A garnet hopper works as a pressure pot. Its filling funnel is 3 mm mild steel sheet and needs a firm seat for the fill valve.

- Funnel: flat bottom with a 120 mm opening, flat out to about 218 mm diameter. The seat goes on its upper side.
- Valve: flange 200 mm in diameter and 8 mm thick with a gasket, six M8 × 16 screws on a 165 mm circle; its body, 112 mm in diameter, hangs through the opening.
- With the valve off, a hand must pass through to clean the pot.
- Pressure 0.3 MPa; the safety valve opens at 0.4. It pushes the valve upward.
- No leak past the screws.
- 24 a year, painted, in garnet dust.

Three millimetres of sheet can't hold an M8 thread or keep a gasket flat, so a thick ring is welded to it. S235 matches the funnel, and the ring is turned, which gives the gasket a flat, concentric face.

The bore is 120 mm, the same as the funnel's opening, so nothing narrows the way for a hand. At 200 mm outside, the ring backs the whole valve flange and leaves about 9 mm of flat sheet round it for the weld.

At 0.4 MPa over the screw circle the valve lifts with 8.6 kN, or 1.4 kN per screw. The screws engage 8 mm. The ring is 15 mm thick, so they never bottom. The threads run right through but end on the funnel's sheet, which, with a second weld round the bore, keeps them out of the pressure.

CAD program (build123d, mm):

```python
"""Valve ring."""

import math
from types import SimpleNamespace as Sizes
from build123d import *

def circle_of(count, pcd, start=0, at=(0, 0)):
    turns = (math.radians(start + 360 * k / count) for k in range(count))
    return [(at[0] + pcd / 2 * math.cos(a), at[1] + pcd / 2 * math.sin(a)) for a in turns]


FUNNEL = Sizes(mouth=120, flat=115, high=160, ring=200, t=15, flange=8, screws=circle_of(6, 165))  # the fill valve is screwed on from above and leaves a hand hole
CUT = Mode.SUBTRACT
EX, EY, EZ = Vector(1, 0, 0), Vector(0, 1, 0), Vector(0, 0, 1)
ALONG = {"X": EX, "Y": EY, "Z": EZ}
MIDDLE = [(0, 0)]


def level(axis, at):
    """The sketch plane square to an axis. Its points are (y, z) for X, (x, z) for Y and (x, y) for Z."""
    return {"X": Plane.YZ.offset(at), "Y": Plane.XZ.offset(-at), "Z": Plane.XY.offset(at)}[axis]


def rounds(axis, d, span, at=MIDDLE, mode=Mode.ADD):
    with BuildSketch(level(axis, min(span))) as sketch:
        with Locations(*at):
            Circle(d / 2)
    extrude(sketch.sketch, abs(span[1] - span[0]), dir=ALONG[axis], mode=mode)


def holes(axis, d, span, at=MIDDLE):
    """Plain holes; at a thread's major diameter they are tapped."""
    rounds(axis, d, span, at, CUT)


def make_ring(bore, outside, width):
    with BuildPart() as ring:
        rounds("Z", outside, (0, width))
        holes("Z", bore, (0, width))
    return ring.part


with BuildPart() as ring:
    add(make_ring(FUNNEL.mouth, FUNNEL.ring, FUNNEL.t))
    holes("Z", 8, (0, FUNNEL.t), FUNNEL.screws)

result = ring.part
```
